Water is let out of a compressed air filter's plastic bowl through a hand-operated drain. This is its fixed part, in the bowl's floor. Heights are from the floor's inner face.

- Floor: 5 mm thick, with a 16.2 mm hole that has flats 14.4 mm apart; its lowest 2.2 mm is round, 16.5 mm wide. An 18.5 x 1.5 O-ring seals on the inner face.
- Nut below: M14 x 1, its face at -5, with a plain collar, 14.2 mm inside and 16 mm outside, reaching 2 mm higher. Tightening it mustn't squeeze the plastic.
- Drain stem: M6 left-hand, rising 2.5 mm to open. When shut, its 8.5 mm head rests at +3, a 4 x 1.5 O-ring at +2.2 closes the way, and a 4.5 x 1 ring at -3.2 seals below.
- Knob on the stem: 8.6 mm neck, its top at -12 when shut. It must end the opening.
- Water and air at 16 bar, -10 to 60 °C.
- 20,000 a year.

The nut has to be tight, yet the plastic floor mustn't carry its clamping. I give the housing a collar 3.1 mm deep, and the nut's own 2 mm collar locks on its shoulder. Together they span 5.1 mm, so brass bears on brass and the nut's face stops at -5.1, 0.1 mm clear of the floor. A 3 mm collar leaves nothing for tolerance: a floor moulded 0.05 mm too thick is squeezed before the collars meet. I hold this collar to ± 0.03 mm, and ask the nut's designer for 2 ± 0.02 mm and the bowl's designer for a floor of 5 ± 0.05 mm. The gap is then 0 to 0.2 mm. Until pressure presses the housing down, the O-ring can lift it by that much, and a 1.5 mm cord still has at least 1.5 - 1.2 - 0.2 = 0.1 mm of squeeze. Two flats, 14.2 mm apart, stop the housing turning in the bowl.

A 25 mm flange covers the O-ring, with 1.2 mm of height for the 1.5 mm cord. Inside the ring a land rests on the floor and takes the pressure's push of 1.6 x 269 = 430 N.

The 6.2 mm bore opens at the top into a cone 7.6 mm wide. The upper ring seals in this cone and comes free as the stem rises, while the lower ring stays in the bore.

The left-hand thread ends at -9.5, above a 9.5 mm recess. The knob's neck enters it and stops after 2.5 mm.

Brass resists the water, and nearly every surface is round, so it is turned from bar.

CAD program (OpenSCAD, mm):

```openscad
// Drain housing.

$fn = 96;

BOWL_Z = 17;
BOWL_FLOOR = 5;
DRAIN_D = 14;
DRAIN_L = 12.5;
DRAIN_FLANGE_D = 25;
DRAIN_FLANGE_H = 2.3;
DRAIN_TOP = 3;
DRAIN_KEY_D = 16;  // a collar with two flats
DRAIN_KEY_AF = 14.2;
DRAIN_RELIEF_D = 12.6;
DRAIN_RELIEF_W = 2;
DRAIN_NUT_GAP = 0.1;  // keeps the tightened nut off the bowl's floor
DRAIN_BORE = 6.2;
DRAIN_BORE_L = 8.2;
DRAIN_SEAT_D = 7.6;
DRAIN_SEAT_H = 1.2;
DRAIN_RECESS_D = 9.5;
DRAIN_LIFT = 2.5;
COCK_D = 6;
KNOB_TOP = 10;
DRAIN_RING = [18.5, 1.5];
SQUEEZED = 0.8;
DRAIN_Z = BOWL_Z + BOWL_FLOOR;
DRAIN_GLAND = SQUEEZED * DRAIN_RING[1];
DRAIN_STOP = KNOB_TOP + DRAIN_LIFT - DRAIN_Z;

r = DRAIN_D / 2;
flange = DRAIN_FLANGE_D / 2;
bore = DRAIN_BORE / 2;
recess = DRAIN_RECESS_D / 2;
land = DRAIN_RING[0] / 2;
relief = DRAIN_RELIEF_D / 2;
eps = 0.01;

// The outline of the drain housing's collar: a round with two flats.
module drain_key() {
    intersection() {
        circle(d = DRAIN_KEY_D);
        square([2 * DRAIN_KEY_D, DRAIN_KEY_AF], center = true);
    }
}

module housing() {
    difference() {
        union() {
            // The collar's flats key it into the bowl; the nut locks on its shoulder and so spares the plastic
            translate([0, 0, DRAIN_RELIEF_W - BOWL_FLOOR - DRAIN_NUT_GAP])
                linear_extrude(BOWL_FLOOR + DRAIN_NUT_GAP - DRAIN_RELIEF_W + eps)
                    drain_key();

            // The bowl's pressure holds the O-ring against the land under the flange
            rotate_extrude()
                polygon([
                    [0, -DRAIN_L], [r - 0.7, -DRAIN_L], [r, 0.7 - DRAIN_L], [r, -BOWL_FLOOR],
                    [relief, -BOWL_FLOOR], [relief, 0], [land, 0],
                    [land, DRAIN_GLAND], [flange, DRAIN_GLAND], [flange, DRAIN_FLANGE_H], [r, DRAIN_FLANGE_H],
                    [r - 1.5, DRAIN_TOP], [0, DRAIN_TOP],
                ]);
        }

        rotate_extrude()
            polygon([
                [0, DRAIN_TOP + eps], [DRAIN_SEAT_D / 2, DRAIN_TOP + eps], [DRAIN_SEAT_D / 2, DRAIN_TOP],
                [bore, DRAIN_TOP - DRAIN_SEAT_H], [bore, DRAIN_TOP - DRAIN_BORE_L],
                [COCK_D / 2, DRAIN_TOP - DRAIN_BORE_L], [COCK_D / 2, DRAIN_STOP],
                [recess, DRAIN_STOP], [recess, -DRAIN_L - eps], [0, -DRAIN_L - eps],
            ]);
    }
}

housing();
```
